Cables rise through the centre of a robot's first joint, past gears that run in grease. Something fixed has to keep the two apart. Datum: the underside of the base's deck, z = 0, upwards positive.

- Deck: bore 60 mm, 18 mm deep, entered from below; four M5 threads on a 74 mm circle. An O-ring lies in a recess at the bore's mouth.
- Turning parts surround the axis from z = 46 to 129, with a bore of 63 mm, at up to 970 rpm.
- A lip seal for a 60 mm shaft sits at z = 130 to 138 in the turning column. It moves at up to 159°/s. It is in place first; this part is pushed up through it from below.
- A plastic liner with a 2 mm wall will be pressed in. The cables need 49 mm inside it.
- Open above the seal.
- 400 a year.

Seal and liner fix both diameters: 60 mm outside, 53 mm inside. That leaves a 3.5 mm wall and 1.5 mm of air to the turning parts.

I choose C45 steel. A seal lip soon wears a groove in aluminium, whereas this steel can be induction hardened and ground where the lip runs. It is turned from thick-walled tube, so the core needn't be drilled out.

- A flange 84 mm across and 5 mm thick bears on the deck from below and squeezes the O-ring. Four 5.5 mm holes take the screws.
- The outside is 0.04 mm under size, so that it slides through the deck's bore.
- The tube ends at z = 148, 10 mm above the seal. Its end narrows to 56 mm in a 20° cone, about 5 mm long, over which the lip spreads without being cut. The lip then runs on the full diameter.

The model, in CadQuery:

```python
"""J1 cable tube. Here z counts from the floor under the robot: the deck's underside, z = 0 in the brief, is at z = 52."""

import math
import cadquery as cq

LEAD = 0.5  # lead-in chamfer of bores and shaft ends
PLAY = 0.04  # comes off pilots and shafts that slide into a bore
SEAL_LEAD = 20  # degrees: the cone over which a lip seal goes on its shaft, DIN 3760
CLEAR = {3: 3.4, 4: 4.5, 5: 5.5, 6: 6.6, 8: 9, 10: 11, 12: 13.5}

DECK = (52, 68)  # the diaphragm that carries J1
J1_TUBE_D = 60
J1_SEAL_Z = 190
J1_TUBE_TOP, J1_TUBE_BORE = J1_SEAL_Z + 10, 53

bottom = DECK[0] - 5
flange_r = 84 / 2
tube_r = (J1_TUBE_D - PLAY) / 2
bore_r = J1_TUBE_BORE / 2
nose_r = 56 / 2  # radius at which the seal's cone begins
nose_run = (tube_r - nose_r) / math.tan(math.radians(SEAL_LEAD))

# (radius, z) along the turned steps, up the outside and down the bore
profile = [
    (flange_r - LEAD, bottom),
    (flange_r, bottom + LEAD),
    (flange_r, DECK[0] - LEAD),
    (flange_r - LEAD, DECK[0]),
    (tube_r, DECK[0]),
    (tube_r, J1_TUBE_TOP - nose_run),
    (nose_r, J1_TUBE_TOP),
    (bore_r + LEAD, J1_TUBE_TOP),
    (bore_r, J1_TUBE_TOP - LEAD),
    (bore_r, bottom + LEAD),
    (bore_r + LEAD, bottom),
]
tube = cq.Workplane("XZ").polyline(profile).close().revolve(360, (0, 0, 0), (0, 1, 0))

holes = (
    cq.Workplane("XY", origin=(0, 0, bottom - 0.1))
    .polarArray(74 / 2, 45, 360, 4)
    .circle(CLEAR[5] / 2)
    .extrude(DECK[0] + 1 - bottom + 0.1)
)

result = tube.cut(holes)
```
